- Cuts grass on a robotic mower. Three hang under a disc that turns at 2,970 rpm.
- Each swings freely on a 6 mm shoulder, 63 mm from the disc's axis, in a gap 1.3 mm high between the disc and a 9.6 mm screw head.
- The cut must be at least 160 mm wide. A guard begins 94 mm from the disc's axis.
- On meeting a stone or a root the blade must give way and carry little energy.
- It meets wet grass and grit, and the owner replaces it when blunt.
- Volume: 90,000 a year, plus spares.

Low energy means a thin, small blade. At 35 × 18 × 0.6 mm it weighs 2.6 g and carries about 0.65 J at speed. Its own pull on the pivot is 0.0026 × 311² × 0.072 = 18 N, or 5 MPa on the hole's edge.

The 6.4 mm hole lies 26.5 mm from the tip. The outer corners therefore sweep a radius of 90 mm, which gives a 180 mm cut. When the blade swings about 18°, one corner points straight out from the pivot. It lies 27.8 mm from the hole's centre, so with 0.2 mm of play it reaches 63 + 27.8 + 0.2 = 91 mm, still 3 mm inside the guard. The hole's 0.4 mm of play, and 0.7 mm along the screw, let the blade swing back even with some grit in the joint.

Both long edges are ground at 25°, so a second edge is ready if the disc runs the other way.

Stainless 420 can be blanked soft, then hardened to hold an edge, and it resists wet grass. One die stroke makes outline and hole together, which keeps the three blades alike and the disc in balance.

The model, in FreeCAD:

```python
"""Blade."""

import math
import FreeCAD as App
import Part
from FreeCAD import Vector

SIDES = (1, -1)
BLADE, BLADE_HOLE, BLADE_CORNER, BLADE_BEVEL = (-8.5, 26.5, 18, 0.6), 6.4, 0.6, 25


def tan(degrees):
    return math.tan(math.radians(degrees))


heel, tip, width, thick = BLADE
run = thick / tan(BLADE_BEVEL)

blade = Part.makeBox(tip - heel, width, thick, Vector(heel, -width / 2, 0))
corners = [e for e in blade.Edges if e.BoundBox.ZLength > thick / 2]
blade = blade.makeFillet(BLADE_CORNER, corners)
blade = blade.cut(Part.makeCylinder(BLADE_HOLE / 2, thick + 2, Vector(0, 0, -1)))

for side in SIDES:
    # sketch y, z; heights run along +x, from heel to tip
    points = [
        (side * width / 2, 0),
        (side * (width / 2 - 2 * run), 2 * thick),
        (side * (width / 2 + 1), 2 * thick),
        (side * (width / 2 + 1), 0),
    ]
    profile = Part.makePolygon([Vector(heel - 1, y, z) for y, z in points + points[:1]])
    bevel = Part.Face(profile).extrude(Vector(tip - heel + 2, 0, 0))
    blade = blade.cut(bevel)

result = blade.removeSplitter()
Part.show(result)
```
